This is the thermal cover round a tank bay on the sunward side of a Mercury orbiter, in the shadow of a hot sunshade. The bay is a sheet-metal box 600 mm wide that stands 579 mm out from the body's wall, with 40 mm screwed flanges along that wall. The cover runs from the top deck down 1,150 mm, to below the tank and its lowest pipes, where a separate floor is sewn on. Blankets on the body's wall end 345 mm from the centre line, 8 mm off the wall; over their top 185 mm they are cut back to 384 mm, round the screws of a lifting lug on each side. No gap may open there. On each side a thruster bracket with a 55 x 60 mm foot sits 537 mm out from the wall and 465 mm below the top. Its arm reaches 140 mm out from the bay and carries a thruster 112 mm long, on a welded fuel line. One set is needed, and it must come off for access.

Three flat sides are enough, so the cover is one piece of 1 mm fabric quilt, cut to its pattern and folded over a form at two upright corners. Laid flat it is about 1.75 m long, or 1.85 m across the two ears at its top, and it has no seam on the side that faces the hot shade.

Its front lies on the front of the bay. A permanent bond would keep it from coming off, so a 25 mm strip of double-sided polyimide tape down each side of the bay's front holds it there, and peels. The strips lie 45 mm in from the bay's corners, which are rounded that far. The sides start 1 mm off the bay's and flare from 301 to 350 mm off the centre line as they near the body. This clears the 40 mm flanges and their screw heads, and brings each edge 5 mm past the end of the wall's own blanket, just outside it. That alone would leave a slit of 1 mm between the two, so polyimide tape 25 mm wide, folded into the corner, closes the joint along its whole length once the cover is on. Beside each lifting lug a strip 33 mm wide and 185 mm high would still stay bare, so over the top 205 mm each edge turns out in an ear 50 mm wide. The ear passes over the heads of the lug's screws, which stand 10 mm off the wall, and laps the wall's blanket by 16 mm at the side and 20 mm below. Double-sided tape 12 mm wide under these laps holds it down. The ear ends 400 mm from the centre line, because the opening round the foot of a sunshade strut begins at 403 mm. The model leaves out all tape.

Each side has one window, 63 × 70 mm, which leaves 4 to 5 mm round the bracket's foot. A window closed all round would trap the cover behind the thruster and its welded line, so on each side a slit 1 mm wide runs from the window straight back to the edge by the wall, 499 mm long, and is taped shut once the cover is on. It lies 30 mm above the window's middle: on one side the fuel line runs back at the middle height, as near as 1 mm to the cover, and tape couldn't be pressed down behind it. With the slits open, the soft quilt draws out sunward from behind the thruster's line and cable. The lower edge is straight, ready for the floor to be sewn to it.

CAD program (build123d, mm):

```python
"""Sun blanket."""

import math
from build123d import *

SEPARATION_Z, ADAPTER_H, CORE_H = 1250, 320, 1100
LOW_Z = SEPARATION_Z + ADAPTER_H  # underside of the lower deck
TOP_Z = LOW_Z + CORE_H  # upper face of the top deck
T = 5
CORE_Y = 330
BAY_X = 300
BAY_Y = 909
HANG_FOOT = 55
HANG_W = 60
SUN_THRUSTER_Y = 895
SUN_THRUSTER_Z = 2200
QUILT_T = 1
QUILT_GAP = 7
QUILT_R = 2
QUILT_EDGE = 345
FLOOR_Z = 1515
EAR_H = 205
EAR = [(349, 8.5), (372, 11), (400, 9)]  # from the cover's edge, over the heads of the lifting lug's screws, to the wall's blanket
SLIT_W = 1
UP = (0, 0, 1)
DOWN = (0, 0, -1)
SIDES = (1, -1)


def sin(degrees):
    return math.sin(math.radians(degrees))


def cos(degrees):
    return math.cos(math.radians(degrees))


def rounded(points, radii):
    """Lines through the points, with an arc of the given radius at each corner."""
    points = [Vector(p) for p in points]
    edges, last = [], points[0]
    for a, b, c, r in zip(points, points[1:], points[2:], radii):
        u, v = (a - b).normalized(), (c - b).normalized()
        half = u.get_angle(v) / 2
        back = r * cos(half) / sin(half)
        edges += [Edge.make_line(last, b + u * back),
                  Edge.make_three_point_arc(b + u * back, b + (u + v).normalized() * (r / sin(half) - r), b + v * back)]
        last = b + v * back
    return edges + [Edge.make_line(last, points[-1])]


def shifted(points, by):
    """The polyline moved to its left."""
    points = [Vector(p) for p in points]
    normals = [Vector(UP).cross(b - a).normalized() for a, b in zip(points, points[1:])]
    return [p + (m + n) * (by / (1 + m.dot(n))) for p, m, n in zip(points, normals[:1] + normals, normals + normals[-1:])]


def strip(points, t, r):
    """Section of bent sheet: one face runs through the points, the metal lies to their left, r is the inside radius, or a list of them."""
    right, left, radii = [Vector(p) for p in points], shifted(points, t), r if isinstance(r, list) else [r] * len(points)
    inward = [(b - a).cross(c - b).Z > 0 for a, b, c in zip(right, right[1:], right[2:])]
    edges = rounded(right, [v + t * i for v, i in zip(radii, inward)]) + rounded(left, [v + t * (not i) for v, i in zip(radii, inward)])
    return Face(Wire(edges + [Edge.make_line(right[0], left[0]), Edge.make_line(right[-1], left[-1])]))


def sun_blanket_line():
    half = [(QUILT_EDGE + 5, QUILT_GAP + QUILT_T + 1), (BAY_X + 1, BAY_Y - CORE_Y)]
    return [(-x, y) for x, y in half] + half[::-1]


# Tape holds the cover to the bay, and closes its edges and slits; it is left out
with BuildPart() as part:
    extrude(strip(sun_blanket_line(), QUILT_T, QUILT_R), TOP_Z - T - FLOOR_Z, DOWN)
    for ear in (EAR, [(-x, y) for x, y in EAR[::-1]]):
        extrude(strip(ear, QUILT_T, QUILT_R), EAR_H, DOWN)
    with Locations(*[(s * BAY_X, SUN_THRUSTER_Y - CORE_Y - HANG_FOOT / 2, SUN_THRUSTER_Z - TOP_Z + T) for s in SIDES]):
        Box(60, HANG_FOOT + 8, HANG_W + 10, mode=Mode.SUBTRACT)
    # One cut slits both sides, from the windows back to the wall, above the thruster's fuel line
    with Locations((0, 0, SUN_THRUSTER_Z + HANG_W / 2 - TOP_Z + T)):
        Box(3 * QUILT_EDGE, SUN_THRUSTER_Y - CORE_Y - HANG_FOOT / 2, SLIT_W, align=(Align.CENTER, Align.MIN, Align.CENTER), mode=Mode.SUBTRACT)

result = part.part
```
